- Covers and ties the foot of a cloth tub along one long side and round its two corners.
- Datum: the tub's centre, seen from above.
- The long wall's outside is 185 mm from the centre and the end walls' outsides are 319 mm; the corners are rounded by 16 mm.
- The long wall's cut edges lie at 303 mm, lapped over the end walls' cloth.
- The end walls are sewn to the bottom only up to 165 mm from the centre, so the corners are loose there.
- The binding's lower edge lies 3 mm above the tub's underside, level with the lower edge of the end walls' cloth at the corners.
- A separate binding covers the foot of each end wall up to 153 mm either side of the centre, and meets this one there.
- Moving frame bars pass 6 mm outside the long wall.
- The wagon folds at its middle, and the tub's long walls crease with it.
- Scuffed by grit, often wet. Two per wagon: 200,000 a year.

The weak places are the corners, where the bottom seam stops and the long wall's cut edge is exposed. One continuous tape, sewn on outside, crosses both. It follows the long wall, rounds each corner and runs along the end wall to 153 mm from the centre. That is 12 mm past the point where the bottom seam begins, so the two lines of stitching overlap.

I use woven tape 12 mm wide and 1 mm thick. That leaves room for a row of stitches near each edge, and 5 mm to the moving bars. A thick piping could rub on them.

The tape is about 690 mm long and cut straight. It needs no shaping, because the walls stand upright and in the open tub it bends only round the corners, flat against the cloth. When the wagon folds, the tape creases with the long wall, so it must be soft. The 5 mm to the bars holds only while the tub is open; creased cloth can touch them. Joints in the tape fall on the flat end walls, away from the corners that take the scuffing.

The part in CadQuery (millimetres):

```python
"""Side binding. Runs along the foot of a long wall and round both corners.

z = 0 is its lower edge, 3 mm above the tub's underside.
"""

import cadquery as cq

CLOTH = 1
SEAM = 12
TUB_X = 319
TUB_Y = 185
TUB_R = 16
BINDING = 12

END_Y = TUB_Y - 1.5 * CLOTH
END_R = TUB_R - CLOTH / 2
FLAT_Y = END_Y - END_R - 3
BINDING_Y = FLAT_Y - SEAM


def block(x, y, radius):
    """A block from BINDING_Y to y, with its two far corners rounded."""
    return (
        cq.Workplane("XY", origin=(0, BINDING_Y, 0))
        .box(2 * x, y - BINDING_Y, BINDING, centered=(True, False, False))
        .edges("|Z and >Y")
        .fillet(radius)
    )


result = block(TUB_X + CLOTH, TUB_Y + CLOTH, TUB_R + CLOTH).cut(block(TUB_X, TUB_Y, TUB_R))
```
